Design the body of a sliding rear brake caliper. Measure from the piston's axis and the back of the mounting ears, plus toward the disc.

- Guide pins: M8, 120 mm apart, 17 mm outward of the axis, with 19 mm shoulders on the disc side.
- Disc 272 x 10 mm, centred 110 mm inward; pads 17 mm each.
- Piston 38 x 45 mm, its back at -3 when home; seal 3 x 3.3 mm; dust boot with a bead 46.6 mm across and 3.6 mm wide, held at the mouth.
- Behind it: 35 mm circlip at -10.7; push rod with three 5 mm lugs out to 16.4 mm radius, resisting 33 N m; 28 mm thrust bearing on a floor at -28, taking 14 kN; 15 mm shaft leaving through a 14.5 x 2 mm O-ring, a 17 x 8 mm bush and a boot 19.2 mm across, pressed into the housing.
- Cable bracket on the rear face at -40.
- Two M10 x 1 ports, the bleed port uppermost (the ears stand one above the other), the inlet reached with an 11 mm flare-nut spanner.

It holds 120 bar, must be light, and lives in road salt. We need 400,000 a year.

Low mass at this volume points to A356, gravity die cast round a steel core, treated to T6 and machined. The outside has 2° of draft.

The throat runs from 36 to 88 mm. With the piston home that leaves 46 mm for 44 mm of pads and disc. Two fingers 18 mm thick pull the outer pad, and the 41 mm gap between them lets boring tools in. Six ribs stiffen the bridge, and a window shows the inner pad.

The bore is 38.08 mm. Its seal groove is 43.6 mm across, chamfered on the mouth side so that the seal can flex and draw the piston back. The wall there is about 5 mm: 12 MPa × 21.8 / 5 = 52 MPa.

Three keyways, 5.8 mm wide, hold the rod's lugs. A 22 mm spigot centres the bracket, and one M6 thread stops it turning. The inlet has a 22 mm spot face for the spanner.

CAD program (FreeCAD, mm):

```python
"""Housing. y runs along the bore toward the disc and z outward from the disc's centre; x points up in the car."""

import FreeCAD as App
import Part
from FreeCAD import Vector
from math import cos, radians, sin, tan

DRAFT = 2
REAR, MOUTH, FINGER, FRONT = -40, 36, 88, 106
BRIDGE = 47.5  # half width
RIB_FIRST, RIB_PITCH, CHANNEL = 12, 15, 5.5
ROWS = [  # y, half width, parting height, belly half width and depth, deck height and fall, rib height and fall, channel floor
    (-48, 24.8, 13, 24.3, 24.3, 28.5, 12, 28.5, 12, 28.5),
    (-22, 25.2, 17, 24.6, 24.6, 33.5, 13, 33.5, 13, 33.5),
    (-10, 26, 17, 25, 25, 35, 14, 38, 18, 35),
    (-1, 27, 17, 25.5, 25.5, 38, 17, 44, 24, 35.5),
    (7, 42, 17, 26.5, 26.5, 42, 13, 48.5, 19, 36),
    (15, 47.5, 17, 27, 27, 44, 8, 53.5, 11, 36),
    (24, 47.5, 24.5, 27, 27, 45, 6, 59, 8, 36),
    (31, 47.5, 24.5, 27, 27, 45, 5, 58.5, 8, 36),
    (48, 47.5, 24.5, 27, 27, 45, 5, 55, 6.5, 36),
    (72, 47.5, 24.5, 36.5, 20, 45, 5, 54.5, 9, 36),
    (85, 47.5, 24.5, 36.5, 20, 45, 5, 53.5, 10.5, 36),
    (95, 47.5, 24.5, 36.5, 20, 47, 6, 53.5, 11, 52.5),
    (105, 47.5, 24.5, 36.5, 20, 47, 6, 53.5, 11, 52.5),
    (114, 47.5, 24.5, 36.5, 20, 42, 2, 43, 2, 42),
]
EAR_X, EAR_Z, EAR_T = 60, 17, 13
EAR_ROWS = [  # x, y from and to, z from and to
    (21, -6, 19, 0, 30), (27, -2.5, 16, 4, 32), (33, -0.5, 14, 6, 34), (40, 0, 13, 6.5, 35), (47, 0, 13, 6.5, 33.5), (54, 0, 13, 6.5, 30.5),
    (60, 0, 13, 6.5, 28), (64, 0, 13, 7.3, 26.7), (67, 0, 13, 9.2, 24.8), (69, 0.3, 12.7, 11.6, 22.4), (70, 0.9, 12.1, 13.8, 20.2), (70.4, 1.8, 11.2, 15.5, 18.5),
]
EAR_WEIGHT = 3  # how far the ears' sections fill their corners
EAR_HOLE, EAR_SEAT, EAR_SINK = 8.5, 16, 1.2  # for the M8 guide pin bolts
PIN_SEAT = 19
ARCH_R, ARCH_Z, MOUTH_FILLET, FINGER_FILLET = 190, 30, 6, 10  # clears a 272 mm disc and its pads
FINGER_GAP = 41
SPIGOT_D, SPIGOT_H = 22, 4
SCREW_AT, SCREW_D = (3.5, 21.8), 6
SCREW_DEPTH = 14
BOOT_SEAT_D, BOOT_SEAT, BOOT_SEAT_W, BOOT_LIP_D = 46, 31, 3.2, 43
BORE_D, BORE_FLOOR = 38.08, -3
SEAL_GROOVE_D, SEAL_GROOVE, SEAL_GROOVE_W, ROLLBACK = 43.6, 23.8, 4.2, 0.4
CAGE_SEAT_D, CAGE_SEAT = 35, -12.5
CLIP_GROOVE_D, CLIP_GROOVE, CLIP_GROOVE_W = 37, -10.7, 1.6  # DIN 472 35 x 1.5
POCKET_D, POCKET = 29, -28
KEYWAY_W, KEYWAY_R, KEYWAY_FLOOR = 5.8, 17, -20
GLAND_D, GLAND_W, NECK_D = 18.2, 2.7, 15.1
BUSH_D = 17
BUSH_L = 8
WIPER_SEAT_D, WIPER_SEAT_H = 19, 2
BACK = REAR - SPIGOT_H
PORT_D = 10
PORT_THREAD = 9
PORT_DRILL = 9
PORT_DEPTH = 11
PASSAGE = 3.2
PORT_CONE = tan(radians(31))
INLET_AT, INLET_ANGLE, INLET_SPOT, INLET_BORE = (-17, -5.5, 30), 143, 22, 23  # the spot face takes an 11 mm flare-nut spanner
BLEED_AT, BLEED_ANGLE, BLEED_BOSS, BLEED_BORE = (36.5, -18.5, 0), -38, 16, 26


def heading(angle):
    """A direction square to the bore, at this angle above +x."""
    return Vector(cos(radians(angle)), 0, sin(radians(angle)))


def frame(origin, across, normal):
    """A placement with its x along across and its z along normal."""
    return App.Placement(Vector(*origin), App.Rotation(across, normal.cross(across), normal, "ZXY"))


ALONG = frame((0, 0, 0), Vector(1, 0, 0), Vector(0, 1, 0))
INLET = frame(INLET_AT, Vector(0, 1, 0), heading(INLET_ANGLE))
BLEED = frame(BLEED_AT, Vector(0, 0, 1), Vector(cos(radians(BLEED_ANGLE)), sin(radians(BLEED_ANGLE)), 0))


def spun(profile, about):
    """Revolves (radius, height) corners about a placement's z."""
    corners = [Vector(r, 0, h) for r, h in profile]
    body = Part.Face(Part.makePolygon(corners + corners[:1])).revolve(Vector(0, 0, 0), Vector(0, 0, 1), 360)
    body.Placement = about
    return body


def loft(wires):
    """A smooth solid through the wires."""
    return Part.makeLoft(wires, True, False, False, 8)


def rounded_rectangle(x0, x1, y0, y1, z, radius):
    """A rectangle square to z, with rounded corners."""
    centres = [(x1 - radius, y1 - radius), (x0 + radius, y1 - radius), (x0 + radius, y0 + radius), (x1 - radius, y0 + radius)]
    arcs = [Part.ArcOfCircle(Part.Circle(Vector(x, y, z), Vector(0, 0, 1), radius), radians(90 * n), radians(90 * n + 90))
            for n, (x, y) in enumerate(centres)]
    edges = []
    for arc, following in zip(arcs, arcs[1:] + arcs[:1]):
        edges += [arc.toShape(), Part.makeLine(arc.EndPoint, following.StartPoint)]
    return Part.Wire(edges)


def row_at(y):
    """The sizes of the housing's section at y, eased round the rows."""
    def straight(y):
        a, b = next(pair for pair in zip(ROWS, ROWS[1:]) if y <= pair[1][0])
        return [p + (q - p) * (y - a[0]) / (b[0] - a[0]) for p, q in zip(a[1:], b[1:])]
    steps = [(a + b) / 2 for a in range(-4, 5) for b in range(-4, 5)]
    return [sum(sizes) / len(steps) for sizes in zip(*(straight(y + step) for step in steps))]


def bezier(poles):
    curve = Part.BezierCurve()
    curve.setPoles(poles)
    return curve


def section(y):
    half, parting, belly, depth, deck, deck_fall, rib, rib_fall, floor = row_at(y)
    keys = [(0, floor, 0)]
    for k, across in enumerate([CHANNEL, *(RIB_FIRST + n * RIB_PITCH / 2 for n in range(5))]):
        share = 1 - (1 - across / BRIDGE) ** (BRIDGE / half) ** 0.7
        top, fall = (floor, deck_fall / 2) if k == 0 else (rib, rib_fall) if k % 2 else (deck, deck_fall)
        keys.append((share * half, top - fall * share**2, -2 * fall * share / half))
    curves, lean = [], tan(radians(DRAFT))
    for (x0, z0, s0), (x1, z1, s1) in zip(keys, keys[1:]):
        reach = (x1 - x0) * (0.35 + 0.4 * min(abs(z1 - z0 - (s0 + s1) / 2 * (x1 - x0)) / 8, 1))
        curves.append([(x0, z0), (x0 + reach, z0 + s0 * reach), (x1 - reach, z1 - s1 * reach), (x1, z1)])
    x, z, slope = keys[-1]
    rise = z - parting
    reach = min((half - x) * 0.9, rise / 4)
    curves.append([(x, z), (x + reach, z + slope * reach), (half - lean * rise * 0.75, parting + rise * 0.75), (half, parting)])
    curves.append([(half, parting), (half - lean * parting * 0.4, parting * 0.6), (belly + lean * parting * 0.6, parting * 0.6), (belly, 0)])
    curves.append([(belly, 0), (belly - lean * depth * 0.55, -depth * 0.55), (belly * 0.56, -depth), (0, -depth)])
    curves += [[(-x, z) for x, z in reversed(curve)] for curve in reversed(curves)]
    return Part.Wire([bezier([Vector(x, y, z) for x, z in curve]).toShape() for curve in curves])


def ears():
    def flank(x, start, corner, end):
        """An arc from start to end, (y, z) points at x, with its end tangents meeting in the corner."""
        arc = bezier([Vector(x, y, z) for y, z in (start, corner, end)])
        arc.setWeight(2, EAR_WEIGHT)
        return arc.toShape()

    sections = []
    for x, back, front, low, high in EAR_ROWS:
        quarters = [[(y, EAR_Z), (y + way * abs(z - EAR_Z) * tan(radians(DRAFT)), z), ((back + front) / 2, z)][::order]
                    for y, way, z, order in ((back, 1, high, 1), (front, -1, high, -1), (front, -1, low, 1), (back, 1, low, -1))]
        sections.append(Part.Wire([flank(x, *quarter) for quarter in quarters]))
    ear = loft(sections)
    return [ear, ear.mirror(Vector(0, 0, 0), Vector(1, 0, 0))]


def throat():
    """The room for disc and pads, under the bridge's arch."""
    low = ARCH_R - 70
    bend = 1 - cos(radians(45))
    a, b = Vector(low, MOUTH, 0), Vector(ARCH_R - MOUTH_FILLET, MOUTH, 0)
    c, d = Vector(ARCH_R, MOUTH + MOUTH_FILLET, 0), Vector(ARCH_R, FINGER - FINGER_FILLET, 0)
    e, f = Vector(ARCH_R - FINGER_FILLET, FINGER, 0), Vector(low, FINGER, 0)
    profile = Part.Wire([
        Part.makeLine(a, b),
        Part.Arc(b, Vector(ARCH_R - MOUTH_FILLET * bend, MOUTH + MOUTH_FILLET * bend, 0), c).toShape(),
        Part.makeLine(c, d),
        Part.Arc(d, Vector(ARCH_R - FINGER_FILLET * bend, FINGER - FINGER_FILLET * bend, 0), e).toShape(),
        Part.makeLine(e, f),
        Part.makeLine(f, a),
    ])
    room = Part.Face(profile).revolve(Vector(0, 0, 0), Vector(0, -1, 0), 100)
    room.rotate(Vector(0, 0, 0), Vector(0, 1, 0), -40)
    room.translate(Vector(0, 0, ARCH_Z - ARCH_R))
    return room


def window():
    return loft([rounded_rectangle(-half, half, start, end, z, 5) for z, half, start, end in ((22, 6, 39, 72), (62, 7.5, 18, 76))])


def finger_gap():
    wires = []
    for y, half in ((FINGER - 8, FINGER_GAP / 2), (FRONT + 22, FINGER_GAP / 2 + 1.5)):
        corners = [Vector(half, y, 0), Vector(half, y, -30), Vector(-half, y, -30), Vector(-half, y, 0)]
        edges = [Part.makeLine(p, q) for p, q in zip(corners, corners[1:])]
        edges.append(Part.Arc(corners[-1], Vector(0, y, half), corners[0]).toShape())
        wires.append(Part.Wire(edges))
    return loft(wires)


def keyways():
    height = CAGE_SEAT + 1 - KEYWAY_FLOOR
    wires = []
    for rise in (0, height):
        grow = rise * tan(radians(1))
        wires.append(rounded_rectangle(-KEYWAY_W / 2 - grow, KEYWAY_W / 2 + grow, KEYWAY_R - 6 - grow, KEYWAY_R + grow,
                                       KEYWAY_FLOOR + rise, 1 + grow))
    way = loft(wires)
    way.Placement = ALONG
    return [way.rotated(Vector(0, 0, 0), Vector(0, 1, 0), angle) for angle in (0, 120, 240)]


def housing_body():
    """The outside of the casting, before its throat and bores."""
    lean = tan(radians(DRAFT)) * 60
    parting = row_at(FRONT)[1]
    boss = [(0, 1), (BLEED_BOSS / 2 - 1, 1), (BLEED_BOSS / 2, 0), (BLEED_BOSS / 2 + 0.8, -23), (0, -23)]
    corners = [Vector(-60, y, z) for y, z in (
        (FRONT, parting), (FRONT - lean, parting - 60), (FRONT + 9, parting - 60), (FRONT + 9, parting + 60), (FRONT - lean, parting + 60))]
    front = Part.Face(Part.makePolygon(corners + corners[:1])).extrude(Vector(120, 0, 0))
    body = loft([section(y) for y in range(BACK - 4, FRONT + 3, 2)])
    for ear in ears():
        body = body.fuse(ear)
    return body.fuse(spun(boss, about=BLEED)).cut(front).cut(window()).cut(finger_gap())


def port(bore, spot):
    """A threaded port with a cone seat, its passage and its spot face."""
    seat = PORT_DEPTH + (PORT_DRILL - PASSAGE) / 2 * PORT_CONE
    return [(0, 40), (spot / 2, 40), (spot / 2, 0),
            (PORT_D / 2, 0), (PORT_D / 2, -PORT_THREAD), (PORT_DRILL / 2, -PORT_THREAD), (PORT_DRILL / 2, -PORT_DEPTH),
            (PASSAGE / 2, -seat), (PASSAGE / 2, -bore), (0, -bore - PASSAGE / 2 * PORT_CONE)]


def stepped(*steps):
    """The corners of a stepped hole or shaft from (diameter, from, to)."""
    return [(0, steps[0][1]), *[(d / 2, z) for d, *ends in steps for z in ends], (0, steps[-1][2])]


def make_housing():
    groove_end, bush_end = SEAL_GROOVE + SEAL_GROOVE_W, BACK + WIPER_SEAT_H + BUSH_L
    bore = stepped((WIPER_SEAT_D, BACK, BACK + WIPER_SEAT_H), (BUSH_D, BACK + WIPER_SEAT_H, bush_end), (NECK_D, bush_end, POCKET - GLAND_W),
                   (GLAND_D, POCKET - GLAND_W, POCKET), (POCKET_D, POCKET, CAGE_SEAT), (CAGE_SEAT_D, CAGE_SEAT, CLIP_GROOVE),
                   (CLIP_GROOVE_D, CLIP_GROOVE, CLIP_GROOVE + CLIP_GROOVE_W), (CAGE_SEAT_D, CLIP_GROOVE + CLIP_GROOVE_W, BORE_FLOOR),
                   (BORE_D, BORE_FLOOR, SEAL_GROOVE), (SEAL_GROOVE_D, SEAL_GROOVE, groove_end), (BORE_D, groove_end, BOOT_SEAT),
                   (BOOT_SEAT_D, BOOT_SEAT, BOOT_SEAT + BOOT_SEAT_W), (BOOT_LIP_D, BOOT_SEAT + BOOT_SEAT_W, MOUTH + 1))
    housing = (
        housing_body()
        .cut(throat())
        .cut(Part.makeBox(200, 40, 200, Vector(-100, REAR - 40, -100)))
        .fuse(Part.makeCylinder(SPIGOT_D / 2, SPIGOT_H, Vector(0, REAR, 0), Vector(0, -1, 0)))
        .cut(spun(bore, about=ALONG))
    )
    for way in keyways():
        housing = housing.cut(way)
    rollback = [(0, groove_end), (BORE_D / 2 + ROLLBACK, groove_end),
                (BORE_D / 2 - ROLLBACK, groove_end + 2 * ROLLBACK), (0, groove_end + 2 * ROLLBACK)]
    housing = housing.cut(spun(rollback, about=ALONG))  # lets the seal flex and draw the piston back
    ear_hole = spun(stepped((EAR_SEAT, -1, EAR_SINK), (EAR_HOLE, EAR_SINK, EAR_T - EAR_SINK), (PIN_SEAT, EAR_T - EAR_SINK, EAR_T + 1)), about=ALONG)
    for side in (-1, 1):
        housing = housing.cut(ear_hole.translated(Vector(side * EAR_X, 0, EAR_Z)))
    screw = spun(stepped((SCREW_D, REAR, REAR + SCREW_DEPTH), (SCREW_D - 1, REAR + SCREW_DEPTH, REAR + SCREW_DEPTH + 2)), about=ALONG)
    return (
        housing
        .cut(screw.translated(Vector(SCREW_AT[0], 0, SCREW_AT[1])))
        .cut(spun(port(INLET_BORE, INLET_SPOT), about=INLET))
        .cut(spun(port(BLEED_BORE, BLEED_BOSS + 4), about=BLEED))
        .removeSplitter()
    )


result = make_housing()
Part.show(result)
```
